A small unmanned helicopter carries its engine upright between two side plates. This part ties the engine's foot to them.

- The side plates' inner faces are 60 mm apart, with the crankshaft midway. Each has two holes for M3 screws, 10 mm fore and aft of the crankshaft and 4 mm below the engine's foot. The screws reach 6 mm inside.
- The engine's foot has four M4 threads, 9 mm deep, at ±21 mm both ways from the crankshaft.
- A rotating boss, 16 mm across, passes down the middle.
- Below it turns a starter pulley, 50 mm across, whose top lies 9 mm under the engine's foot. For starting, a round belt is hooked into its groove, which is 42 mm across at the bottom and lies 11 to 17 mm under the foot. Both runs leave through the right side plate.
- Load: 3.2 N m about the crankshaft, and 300 N downward in a hard landing.
- Petrol, oil and vibration; 40 a year.

The pulley leaves 9 mm of height and the side plates fix the width at 60 mm, so this is a flat plate, milled from 6061 and anodised.

I make it 8 mm thick. That keeps 1 mm above the pulley and leaves 2.5 mm of metal above and below each M3 side thread. The threads are 8 mm deep for the screws' 6 mm; at 300 N each of the four carries 75 N.

The engine screws pass through 4.5 mm holes from below. Their heads hang beside the pulley: the holes lie 29.7 mm from the axis, so a 7 mm head comes no nearer than 26.2 mm, against the pulley's 25 mm. But such a cap head is 4 mm high and ends 12 mm under the engine's foot, 1 mm into the belt's space, where the belt can rub on the two right-hand heads. The screws must therefore be button heads, M4 x 16, which go 8 mm into the engine. Their heads, 2.2 mm high and 7.6 mm across, end 0.8 mm above the belt's groove and come no nearer the axis than 25.9 mm.

A 30 mm bore clears the turning boss by 7 mm all round. Fore and aft the plate is 58 mm long, which leaves 5.75 mm of metal outside the engine holes. The corners have 3 mm radii.

CAD program (build123d, mm):

```python
"""Lower engine plate. Its underside is z = 0, and the engine's foot stands on its top, z = 8.

The crankshaft's axis is x = y = 0, and x runs fore and aft.
"""

import math
from build123d import *

Y = Vector(0, 1, 0)
Z = Vector(0, 0, 1)
SIDES = (-1, 1)
PITCH = {2: 0.4, 2.5: 0.45, 3: 0.5, 4: 0.7, 5: 0.8, 6: 1}
CLEAR = {2: 2.2, 3: 3.4, 4: 4.5, 5: 5.5}
FRAME_IN = 30
ENGINE_BOLTS = [(x, y) for x in (-21, 21) for y in (-21, 21)]
LOWER_MOUNT_T = 8
LOWER_MOUNT_SCREWS = (-10, 10)


def outline(corners, plane=Plane.XY, radius=0):
    """A face through corners (u, v) or (u, v, radius)."""
    points, runs = [Vector(*c[:2]) for c in corners], []
    for k, corner in enumerate(corners):
        p, r = points[k], corner[2] if len(corner) > 2 else radius
        a, b = (points[k - 1] - p).normalized(), (points[(k + 1) % len(points)] - p).normalized()
        half = math.radians(a.get_angle(b)) / 2
        runs.append([p + a * (r / math.tan(half)), p + (a + b).normalized() * (r / math.sin(half) - r), p + b * (r / math.tan(half))] if r else [p])
    edges = []
    for run, following in zip(runs, runs[1:] + runs[:1]):
        if len(run) == 3:
            edges.append(Edge.make_three_point_arc(*run))
        if (following[0] - run[-1]).length > 1e-6:
            edges.append(Edge.make_line(run[-1], following[0]))
    face = Face(Wire(edges))
    return plane * (face if face.normal_at().Z > 0 else -face)


def panel(u0, u1, v0, v1, radius=0, plane=Plane.XY):
    return outline([(u0, v0), (u1, v0), (u1, v1), (u0, v1)], plane, radius)


def pin(d, length, points, along=Z, mode=Mode.ADD):
    """Round bosses from each point on."""
    add([Solid.make_cylinder(d / 2, length, Plane(Vector(*p), z_dir=along)) for p in points], mode=mode)


def drill(d, depth, points, along=Z):
    pin(d, depth, points, along, Mode.SUBTRACT)


def tap(d, depth, points, along=Z):
    """Blind threads, with the core hole three pitches deeper."""
    drill(d, depth, points, along)
    drill(d - PITCH[d], depth + 3 * PITCH[d], points, along)


def tap_sides(points, d=3, depth=8, half=FRAME_IN):
    """Threads at (x, z) in both faces that lie against the side plates."""
    for side in SIDES:
        tap(d, depth, [(x, side * half, z) for x, z in points], Y * -side)


with BuildPart() as plate:
    extrude(panel(-29, 29, -FRAME_IN, FRAME_IN, 3), LOWER_MOUNT_T)
    drill(30, LOWER_MOUNT_T, [(0, 0)])
    drill(CLEAR[4], LOWER_MOUNT_T, ENGINE_BOLTS)
    tap_sides([(x, LOWER_MOUNT_T / 2) for x in LOWER_MOUNT_SCREWS])

result = plate.part
```
